On the left of our tracked robot, this shaft carries torque from a coupling out to a climbing arm. Distances are from the robot's middle plane.

The coupling, 42 mm in outside diameter where its screw enters, has a 19 mm broached square hole that ends at 176. Another shaft fills it up to 135.5. An M5 set screw, 16 long, enters the coupling at 142.5 and must keep your shaft from drifting out. From there the shaft runs in two plain bushes with a 25.08 bore, at 186.5–207.5 and 269.5–290.5. The arm's hub, aluminium 7075 with a 19 mm square hole, starts at 291 and ends at 329. It needs an end stop at 291, and an M8 screw on the axis draws it home.

The worst torque is 300 N m, in either direction, at no more than 20° a second. Broached holes and milled flats together stray by up to 0.09 mm, and the parts must still go together by hand. Mud reaches the outer end. Two a year.

The bushes ask for a 25 mm shaft and both neighbours for a square, so I start from round 42CrMo4 bar, quenched and tempered and ground to 25 mm, face it to 191.5 mm and mill a square on each end.

The flats are 18.9 across. That leaves 0.1 mm of play, just more than the worst scatter of 0.09, at the price of about 0.7° of backlash at each square, or 1.4° from coupling to arm. The square's corners keep the bar's round surface, so no turning is needed.

At 300 N m the square sees 300,000 / (0.208 × 18.9³) = 214 MPa in shear. Plain steel would be close to yield; this alloy isn't. In the hub, 37 mm of square bears about 91 MPa at its edges, which 7075 takes.

The outer flats begin at 291, so the round part ends there as the hub's stop. The end stops 1 mm short of the hub's face, so the M8 screw clamps the hub and not the shaft. Its thread is 23 deep. A 5.2 mm hole in one flat, at 142.5, takes the set screw's point.

This steel rusts in mud, so the shaft is blackened, and its outer square is greased before the hub goes on.

The part in FreeCAD (millimetres):

```python
"""Short flipper shaft."""

import FreeCAD as App
import Part
from FreeCAD import Vector

SHAFT_D = 25
SHAFT_SPLIT = 136
SHAFT_TIP = 328
END_PLAY = 1
SQUARE, SQUARE_L = 19, 39.5  # DIN 79 squares on the flipper shafts, which bear 92 MPa at 300 N m
SQUARE_PLAY = 0.1  # comes off the shafts; their milled flats and the broached holes together stray by 0.09 at worst
BUSH_FLANGE = 1.5
COUPLING_GRUB = 6.5
GRUB_DIP = 4
HULL_HALF = 194


def turned(d, z0, z1, edge=0.5):
    """A round bar along z. Outer corners are chamfered as lead-ins."""
    r = d / 2
    points = [
        Vector(0, 0, z0),
        Vector(r - edge, 0, z0),
        Vector(r, 0, z0 + edge),
        Vector(r, 0, z1 - edge),
        Vector(r - edge, 0, z1),
        Vector(0, 0, z1),
    ]
    section = Part.Face(Part.makePolygon(points + points[:1]))
    return section.revolve(Vector(0, 0, 0), Vector(0, 0, 1), 360)


AFT = Vector(-1, 0, 0)
STUB_END = 95
SHAFT_SHOULDER = HULL_HALF + STUB_END + BUSH_FLANGE + END_PLAY / 2  # the hubs seat here, clear of the bushes' flanges
inner = 0.5 + SHAFT_SPLIT

flat = (SQUARE - SQUARE_PLAY) / 2
shaft = turned(SHAFT_D, inner, SHAFT_TIP)
for z0, z1 in ((inner, inner + SQUARE_L), (SHAFT_SHOULDER, SHAFT_TIP)):
    block = Part.makeBox(SHAFT_D - flat, SHAFT_D, z1 - z0, Vector(flat, -SHAFT_D / 2, z0))
    for angle in (0, 90, 180, 270):
        shaft = shaft.cut(block.rotated(Vector(0, 0, 0), Vector(0, 0, 1), angle))
shaft = shaft.cut(Part.makeCylinder(8 / 2, 23, Vector(0, 0, SHAFT_TIP - 23)))
shaft = shaft.cut(Part.makeCylinder(5.2 / 2, GRUB_DIP + 1.3, Vector(flat, 0, inner - 0.5 + COUPLING_GRUB), AFT))  # the coupling's screw seats in this hole's point

result = shaft.removeSplitter()
Part.show(result)
```
